- Holds 10 L of pesticide under a drone and carries its 6 kg battery, up to 237 x 173 mm, on top.
- Datum: the ground under the drone's centre; x forward, z up, in mm.
- Four M6 bolts at (±65, ±124) pull it up against brackets at z = 242. Their metal spacers are 8 across and 32 long. Washers 18 across, between their heads and the tank's underside at z = 210, carry the tank.
- Battery plate: M4 threads at (±126, ±55), z = 290. Two 20 mm straps pass under it at x = ±43.
- Pump: M3 threads at x = -140 and -100, y = ±30, z = 142.
- Separate threaded spouts are welded on: filler at x = 221, z = 337, with a 96 mm pilot; outlet at the centre, z = 122, with a 36 mm pilot.
- Neck ring: a clamp that holds the filler cap's tether. It grips the tank right under the filler spout, 102 across, from z = 326 to 337.
- Legs 18 across pass at x = ±65, y = 106 + 0.268(435 - z).
- Empties on a 15° slope. 2 g in flight.
- 2,000 a year.

Large, hollow and needed 2,000 times a year, this suits rotational moulding, whose moulds are cheap. HDPE resists the chemicals and welds to HDPE spouts. The wall is 2.5 mm.

The mould parts at the belt, z = 216, and up the nose. Eight blind inserts, bolted into it, give the battery plate and pump their threads without piercing the wall.

At each M6 bolt, a 10 mm tube of wall runs through the tank from z = 210 to 242. It clears the spacer by 1 mm all round, to allow for the moulding's scatter, and the spacer takes the preload. Recesses in the flanks let in legs and brackets.

The floor falls 38 mm from its edges to the outlet, at 18° or more, and does so over the pump too: a level face for it at z = 142 would make a pocket that keeps some 45 mL with the nose 15° up. So the pump hangs on its four inserts, which stand upright out of the floor as posts, 5 mm in front and 18 mm behind, and end level at z = 142. Another 8 mm of each is held in the plastic. The inserts' designer is asked for 13 mm long ones in front and 26 mm behind, knurled on those 8 mm and plain below, where bores in the mould hold them. If the rear two alone took the 10 N of a 0.5 kg pump at 2 g sideways, they would press the plastic with under 2 MPa; HDPE yields near 20.

One remnant has no cure here: the spout's weld needs a flat round the outlet, which reaches 26 mm from the middle, while the bore's rim is at 16 mm. With the nose 15° up, a pool (26 - 16) x tan 15° = 2.7 mm deep stays behind the rim, some 3 mL in all. Whether that counts as empty is for the lead engineer to decide.

Two grooves 3 mm deep cross the roof; they pass the straps and drain water. The spouts' seats are cut after moulding, for a sound weld.

The model, in build123d:

```python
"""Tank."""

import math
from build123d import *

MOULDED_INSERT = {3: (6, 8), 4: (7, 9)}  # across, and long within the plastic: the tank's blind inserts, by thread
LEG_X = 65
TANK_WALL, TANK_R, RECESS_R, RECESS_EDGE = 2.5, 8, 6, 5
TANK_PARTING, TANK_TOP, NOSE_TOP = 216, 290, 325
TANK_SUMP, SUMP_R, SUMP_FACETS = 122, 30, range(30, 360, 60)  # the floor falls to the outlet from all sides
TANK_KEEL, KEEL_Z = [(120, 38), (116, 76), (-116, 76), (-140, 30)], 168
TANK_BELT, TANK_BELT_H = [(168, 50), (147, 124), (114, 129), (-112, 129), (-141, 124), (-200, 33)], 24
TANK_RAIL, RAIL_H, RAIL_R = [(110, 122), (102, 137), (-100, 137), (-108, 122)], 19, 5  # stands out of the belt on each side
TANK_ROOF = [(163, 47), (134, 106), (-130, 106), (-190, 29)]
NOSE_R, NOSE_FLARE, NOSE_DEPTH, NOSE_FACETS = 43, 9, 26, range(-75, 76, 30)
NOSE_ROOT = [(148, 62, NOSE_TOP - TANK_R), (156, 88, 210), (138, 42, 192)]
TANK_LEDGE, TANK_UNDERCUT, TANK_BOLT_Y, RECESS_X, RECESS_Y = 242, 210, 124, 88, 106
TANK_BOLT_HOLE = 10
PUMP_AT, PUMP_GRID, PUMP_POSTS = (-120, 0, 142), (40, 60), (18, 5)  # the builder's pump, its inserts, and how far these stand out of the floor behind and in front
STRAP_GROOVE = 3  # runs right across the roof, so that it drains
NECK_X = 221
NECK_D = 102
NECK_TOP = 356
OUTLET_D = 42
SPOUT_L = 19
SPOUT_PILOT_INSET = 3
PLATE_SCREW = (126, 55)
PAD_PITCH = 86
STRAP_XS = (-PAD_PITCH / 2, PAD_PITCH / 2)
STRAP_W = 20
BASE = (Align.CENTER, Align.CENTER, Align.MIN)


def sin(angle):
    return math.sin(math.radians(angle))


def cos(angle):
    return math.cos(math.radians(angle))


def tan(angle):
    return math.tan(math.radians(angle))


def polar(radius, angle):
    return radius * cos(angle), radius * sin(angle)


def both_sides(half):
    """An outline from its +Y half."""
    return [*half, *((x, -y) for x, y in reversed(half) if y)]


def inset(points, by):
    """An anticlockwise outline with each of its edges moved inward."""
    moved = []
    for a, b, c in zip(points[-1:] + points[:-1], points, points[1:] + points[:1]):
        u, v = (Vector(b) - Vector(a)).normalized(), (Vector(c) - Vector(b)).normalized()
        shift = Vector(-u.Y - v.Y, u.X + v.X) * (by / (1 + u.dot(v)))
        moved.append((b[0] + shift.X, b[1] + shift.Y))
    return moved


def outline(points, plane=Plane.XY, corner=0):
    with BuildSketch(plane) as sketch:
        Polygon(*points, align=None)
        if corner:
            fillet(sketch.vertices(), corner)
    return sketch.sketch


def turned(points, mode=Mode.ADD):
    """A feature revolved about Z from points (radius, z)."""
    revolve(outline(points, Plane.XZ), Axis.Z, mode=mode)


def holes(places, d, z0, z1, plane=Plane.XY):
    with Locations(*(plane.location * Pos(x, y, min(z0, z1)) for x, y in places)):
        Cylinder(d / 2, abs(z1 - z0), align=BASE, mode=Mode.SUBTRACT)


TANK_BOLTS = [(sx * LEG_X, sy * TANK_BOLT_Y) for sy in (1, -1) for sx in (-1, 1)]
PLATE_SCREWS = [(sx * PLATE_SCREW[0], sy * PLATE_SCREW[1]) for sx in (-1, 1) for sy in (-1, 1)]
PUMP_INSERTS = [(PUMP_AT[0] + sx * PUMP_GRID[0] / 2, sy * PUMP_GRID[1] / 2) for sx in (-1, 1) for sy in (-1, 1)]


def rounded(corners, radius):
    """The faceted body round these centres, with all its edges rounded."""
    with BuildPart() as solid:
        ConvexPolyhedron(corners, align=Align.NONE)
        offset(amount=radius)
    return solid.part


def mirrored(row, z):
    return [(x, y, z) for x, y in both_sides(row)]


def pilot_d(d):
    return d - 2 * SPOUT_PILOT_INSET


def ring_seat(wall):
    """The plain foot of the neck, which the neck ring grips."""
    r, foot, top = NECK_D / 2 - wall, NOSE_TOP - NECK_TOP + 0.8 - wall * tan(22.5), -SPOUT_L - wall
    with BuildPart() as seat:
        turned([(0, foot - 5), (r + 5, foot - 5), (r, foot), (r, top), (0, top)])
        fillet(seat.edges().sort_by(Axis.Z)[-1], 0.8)
    return seat.part


def insert_pocket(d, wall):
    """The room that a moulded-in insert takes, on either side of z = 0; with a wall, the boss that grows round it."""
    across, length = MOULDED_INSERT[d]
    with BuildPart() as pocket:
        Cylinder(across / 2 + wall, 2 * (length + wall))
        fillet(pocket.edges().filter_by(GeomType.CIRCLE), wall + 0.5)
    return pocket.part


def tank_form(wall):
    """The tank's outside, or with a wall the room inside it."""
    grow, cut = TANK_R - wall, RECESS_R + wall
    belt, belt_top = both_sides(TANK_BELT), TANK_PARTING + TANK_BELT_H
    hull = [*((*polar(SUMP_R, a), TANK_SUMP + TANK_R) for a in SUMP_FACETS), *mirrored(TANK_KEEL, KEEL_Z), *((x, y, TANK_PARTING) for x, y in belt),
            *((x, y, belt_top) for x, y in inset(belt, 2)), *mirrored(TANK_ROOF, TANK_TOP - TANK_R)]
    rail = [(x, y, z) for row, z in ((TANK_RAIL, TANK_PARTING), (inset(TANK_RAIL, 1), TANK_PARTING + RAIL_H)) for x, y in row]
    nose = [(NECK_X + r * cos(a), r * sin(a), z) for a in NOSE_FACETS for r, z in ((NOSE_R + NOSE_FLARE, NOSE_TOP - TANK_R), (NOSE_R, NOSE_TOP - NOSE_DEPTH))]
    nose += [(x, side * y, z) for x, y, z in NOSE_ROOT for side in (1, -1)]
    x, y, far = RECESS_X - RECESS_R, RECESS_Y + RECESS_R, 190
    flank = [(s * a, b, z) for s in (1, -1) for a, b, z in ((x, y, TANK_LEDGE + RECESS_R), (x + 30, far, TANK_LEDGE + RECESS_R), (x + 8, y - 12, NOSE_TOP + 10), (x + 42.6, far, NOSE_TOP + 10))]
    scoop = [(s * a, b, z) for s in (1, -1) for a, b, z in ((x, y + 2, TANK_UNDERCUT - RECESS_R), (x + 19, far, TANK_UNDERCUT - RECESS_R), (x + 8, y - 14, KEEL_Z - 14), (x + 31, far, KEEL_Z - 14))]
    groove = [(a * STRAP_W / 2, b * far, z) for a in (1, -1) for b in (1, -1) for z in (TANK_TOP - STRAP_GROOVE + RECESS_R, NOSE_TOP)]
    with BuildPart() as form:
        add([rounded(corners, grow) for corners in (hull, nose)])
        flank, scoop = rounded(flank, cut), rounded(scoop, cut)
        for recess in (flank, flank.mirror(Plane.XZ), scoop, scoop.mirror(Plane.XZ)):
            add(recess, mode=Mode.SUBTRACT)
            fillet(form.edges(Select.NEW), RECESS_EDGE - wall)
        rail = rounded(rail, RAIL_R - wall)
        add([rail, rail.mirror(Plane.XZ)])
        with Locations(*((x, 0) for x in STRAP_XS)):
            add(rounded(groove, cut), mode=Mode.SUBTRACT)
        with Locations(NECK):
            add(ring_seat(wall))
        holes(TANK_BOLTS, TANK_BOLT_HOLE + 2 * wall, TANK_UNDERCUT - 1, TANK_LEDGE + 1)
        for places, z, d in ((PLATE_SCREWS, TANK_TOP, 4), (PUMP_INSERTS[:2], PUMP_AT[2] + PUMP_POSTS[0], 3), (PUMP_INSERTS[2:], PUMP_AT[2] + PUMP_POSTS[1], 3)):
            with Locations(*((x, y, z) for x, y in places)):
                add(insert_pocket(d, wall), mode=Mode.SUBTRACT)
    return form.part


NECK = Pos(NECK_X, 0, NECK_TOP)

with BuildPart() as tank:
    add(tank_form(0))
    add(tank_form(TANK_WALL), mode=Mode.SUBTRACT)
    holes([(NECK_X, 0)], pilot_d(NECK_D), NECK_TOP, NECK_TOP - SPOUT_L - TANK_WALL - 0.5)
    holes([(0, 0)], pilot_d(OUTLET_D), TANK_SUMP, TANK_SUMP + TANK_WALL + 0.5)

result = tank.part
```
